- Lower half of a toy aircraft's plug-in battery, drawn aft by thumb. 200,000 a year.
- Datum: middle of the joint with its lid; x aft, y right, z up, mm.
- Lid: 47 x 23.4, corner radius 3, permanently joined. Its tongue reaches down 0.5, with its outer face 0.65 in from the edge.
- Cell: 30 x 20 x 7, leads forward, centre x 6.2, top z 1.9. It warms and must not shift onto the board.
- Charge board: 11.6 x 20.8 x 0.8, centre x -16.4, underside z -2.4.
- Mouths in the front face: USB-C shell 8.94 x 3.2 at y -4.2, z 0; power socket 5.1 x 2.6 at y 6, z -0.3.
- Bay walls are 23.8 apart, but 25.3 from x -7.5 to 2.1, where a sprung finger forms each side, and the sides are open from there to x 7.2. The battery comes up into the bay from below, 4.4 aft of its place, then slides forward; it leaves the same way. A sprung barb on each side reaches to 11.85 from the centreline at x 0.5, z -2.8 to 2.7, and must hold the battery forward.
- The ground is at z -13.3.

The cell sets the depth: with its top at z 1.9 it needs a floor at -5.1, and 1.2 mm of floor makes the case 6.3 mm deep. Walls of 1.1 mm leave about 0.5 mm at each side of the cell. ABS is stiff and welds well to a lid of the same plastic, so a 0.5 mm rebate takes the tongue for an ultrasonic weld. A plain rebate that just fits the tongue, 0.65 mm in from the edge, would not weld properly: it has no sharp edge to start the melt, and no room for it to flow into. So the rebate's floor has a sharp ridge 0.3 mm high and 0.35 mm wide, its middle 0.875 mm in from the case's edge and broken at the two mouths, and the rebate's outer wall is 0.55 mm from the edge, 0.1 mm clear of the tongue. In the weld the ridge melts and the lid sinks 0.3 mm; the ridge's section of about 0.06 mm² is enough to fill the 0.05 mm² beside the tongue.

A 1 mm bulkhead keeps the cell off the charge board, and the leads pass over its top. Four small posts carry the board at its height.

On each side a rib stands out 0.75 mm, so the sprung barb overlaps it by 0.6 mm. Its rear flank is at 60°, which holds but still lets a firm pull release it. The front flank, at 35°, goes in easily.

Slots through the floor cool the cell. Five cross grooves, widening aft from 8 to 18 mm, give the thumb its grip.

The model, in CadQuery:

```python
"""Battery case. The slotted half, with the thumb grip, as it is moulded."""

import math
import cadquery as cq

DRAFT = 1  # degrees on moulded walls, half of it on ribs
PLAY = 0.2  # between mouldings that slide together
BOARD_T = 0.8
BAY_FRONT = -19
LATCH_SET_BACK = 0.75
BARB_X = 4.6
BARB_LAND = 0.3
BARB_HOLD = 60
BARB_ENTRY = 35
BARB_OUT = LATCH_SET_BACK  # the rib stands so far out from the case, and clears the finger by the bay's play
POWER_Y = 6
CASE_L = 47
CASE_W = 23.4
CASE_R = 3
CASE_DEEP = 6.3
CASE_WALL = 1.1
CASE_FLOOR = 1.2
SEAM_STEP, SEAM_GAP = 0.5, 0.1  # a step locates the halves for welding
RIDGE_H, RIDGE_W = 0.3, 0.35  # the energy director; in the weld it melts and fills the gap beside the tongue
CASE_X = BAY_FRONT + CASE_L / 2
CASE_RIB_H = 3
CASE_NICK_X, CASE_NICK = (-16.8, 17.8), (0.8, 0.2)
VENT_PITCH, VENT_W, VENT_L, VENT_X, GROOVE_W, GROOVE_DEEP, GROOVE_X = 2.4, 1, 3.3, (-8.8, -3.6, 1.6), 1.5, 0.3, (-12.6, 3.8)
GRIP_X, GRIP_PITCH, GRIP_W = 6.8, 2.4, (8, 2.5)  # first groove, and how much wider each next one is
GRIP_VENTS = [(-2.1, 2.1), (-2.7, 2.7), (-4.3, 0, 4.3), (-4.8, 0, 4.8), (-6.4, -2.2, 2.2, 6.4)]
GRIP_VENT_L = 2.6
CHARGER_L = 11.6
CHARGER_W = 20.8
CHARGER_Z = -2.4
CHARGER_PLAY = 0.1
CHARGER_X = CASE_WALL + PLAY + (CHARGER_L - CASE_L) / 2
BULKHEAD_T, BULKHEAD_TOP = 1, -0.7  # it parts the board from the cell's room, which is nearly 2 longer than the cell
BULKHEAD_X = CHARGER_X + CHARGER_L / 2 + CHARGER_PLAY + BULKHEAD_T / 2
CHARGER_RIBS, RIB = (-2.3, 2.2), 1.25
USB_Y = -4.2
USB_SHELL = (6.8, 8.94, 3.2)
POWER_SOCKET = (6.5, 5.1, 2.6)
POWER_Z = CHARGER_Z + BOARD_T + POWER_SOCKET[2] / 2


def outline(length, width, radius=0.0):
    sketch = cq.Sketch().rect(length, width)
    return sketch.vertices().fillet(radius).reset() if radius else sketch


def drafted(x, y, z, length, width, height, radius=0.0, draft=DRAFT):
    """A block centred on x, y that rises from z (or hangs, if height is negative) and narrows by its draft."""
    return (
        cq.Workplane("XY", origin=(x, y, z))
        .placeSketch(outline(length, width, radius))
        .extrude(height, taper=draft)
    )


def barb(x, root, tip, way):
    """A catch seen from above, from the corner at x between its land and its holding flank; its land and lead-in lie towards way."""
    hold, entry = (abs(tip - root) / math.tan(math.radians(angle)) for angle in (BARB_HOLD, BARB_ENTRY))
    return [(x - way * hold, root), (x, tip), (x + way * BARB_LAND, tip), (x + way * (BARB_LAND + entry), root)]


def case_ports():
    """The mouths of the USB-C receptacle and the power socket, half in each shell."""
    return (
        cq.Workplane("YZ", origin=(-CASE_L / 2 - 0.5, 0, 0))
        .moveTo(USB_Y, 0)
        .slot2D(USB_SHELL[1] + PLAY, USB_SHELL[2] + PLAY)
        .moveTo(POWER_Y, POWER_Z)
        .rect(POWER_SOCKET[1] + PLAY, POWER_SOCKET[2] + PLAY)
        .extrude(CASE_WALL + 1.2)
    )


def case_room(height, draft=DRAFT):
    return drafted(0, 0, 0, CASE_L - 2 * CASE_WALL, CASE_W - 2 * CASE_WALL, height, CASE_R - CASE_WALL, draft)


def seam_step(gap=0.0):
    """The case's rebate as it is moulded, or less a gap the lid's tongue, before it is hollowed."""
    inset = CASE_WALL - SEAM_STEP - SEAM_GAP / 2 + gap
    return drafted(0, 0, 0, CASE_L - 2 * inset, CASE_W - 2 * inset, -SEAM_STEP, CASE_R - inset)


def energy_director():
    """The sharp ridge on the rebate's floor, under the middle of the lid's tongue."""
    middle = CASE_WALL - (SEAM_STEP - SEAM_GAP / 2) / 2
    blocks = []
    for way in (1, -1):
        foot, crest = (
            outline(CASE_L - 2 * inset, CASE_W - 2 * inset, CASE_R - inset)
            for inset in (middle - way * RIDGE_W / 2, middle - way * 0.02)
        )
        blocks.append(
            cq.Workplane("XY", origin=(0, 0, -SEAM_STEP))
            .placeSketch(foot, crest.moved(cq.Location(cq.Vector(0, 0, RIDGE_H))))
            .loft()
        )
    return blocks[0].cut(blocks[1])


def case_nicks(height):
    """The fine grooves that cross both sides near the ends."""
    width, deep = CASE_NICK
    # the grooves lean inwards, so that their flanks have half the draft
    lean = abs(height) * math.tan(math.radians(DRAFT / 2)) * math.hypot(width, 2 * deep) / width
    nicks = []
    for x in CASE_NICK_X:
        for side in (-1, 1):
            triangle = cq.Wire.makePolygon(
                [
                    cq.Vector(x - width, side * (CASE_W / 2 + deep), 0),
                    cq.Vector(x, side * (CASE_W / 2 - deep), 0),
                    cq.Vector(x + width, side * (CASE_W / 2 + deep), 0),
                ],
                close=True,
            )
            nicks.append(cq.Solid.extrudeLinear(triangle, [], cq.Vector(0, -side * lean, height)))
    return cq.Workplane(obj=cq.Compound.makeCompound(nicks))


case = drafted(0, 0, 0, CASE_L, CASE_W, -CASE_DEEP, CASE_R).faces("<Z").edges().fillet(0.9)
case = case.cut(case_room(CASE_FLOOR - CASE_DEEP)).cut(seam_step()).cut(case_nicks(-CASE_DEEP))

lanes = [(k - 3.5) * VENT_PITCH for k in range(8)]
grips = [(GRIP_X + k * GRIP_PITCH, GRIP_W[0] + k * GRIP_W[1]) for k in range(len(GRIP_VENTS))]
grooves = cq.Workplane("XY", origin=(0, 0, -CASE_DEEP))
for y in lanes:  # the outer grooves run on beside the grip
    end = max(GROOVE_X[1], GRIP_X + (2 * abs(y) - GRIP_W[0] - 2 * GROOVE_W - 2) * GRIP_PITCH / GRIP_W[1])
    grooves = grooves.moveTo((GROOVE_X[0] + end) / 2, y).slot2D(end - GROOVE_X[0], GROOVE_W)
for x, width in grips:
    grooves = grooves.moveTo(x, 0).slot2D(width, GROOVE_W, 90)
case = case.cut(grooves.extrude(GROOVE_DEEP))

vents = (
    cq.Workplane("XY", origin=(0, 0, -CASE_DEEP))
    .pushPoints([(x, y) for x in VENT_X for y in lanes])
    .rect(VENT_L, VENT_W)
    .extrude(CASE_FLOOR)
)
grip_vents = (
    cq.Workplane("XY", origin=(0, 0, -CASE_DEEP))
    .pushPoints([(x, y) for (x, _), row in zip(grips, GRIP_VENTS) for y in row])
    .rect(VENT_W, GRIP_VENT_L)
    .extrude(CASE_FLOOR)
)
case = case.cut(vents).cut(grip_vents)

floor = CASE_FLOOR - CASE_DEEP
for side in (-1, 1):
    catch = [(x, side * y) for x, y in barb(BARB_X - CASE_X, CASE_W / 2 - 0.2, CASE_W / 2 + BARB_OUT, -1)]
    case = case.union(cq.Workplane("XY").polyline(catch).close().extrude(-CASE_RIB_H))
    for x in CHARGER_RIBS:
        case = case.union(drafted(CHARGER_X + x, side * (CHARGER_W / 2 - 0.1), floor, RIB, RIB, CHARGER_Z - floor))

# a flat, round-topped wall for the cell's end
bulkhead = (
    drafted(BULKHEAD_X, 0, floor, BULKHEAD_T + 0.04, CASE_W - CASE_WALL, BULKHEAD_TOP - floor, draft=DRAFT / 2)
    .faces(">Z")
    .edges("|Y")
    .fillet(0.35)
)
case = case.union(bulkhead)
case = case.union(energy_director())  # the mouths, cut next, break it
case = case.cut(case_ports())

result = case
```
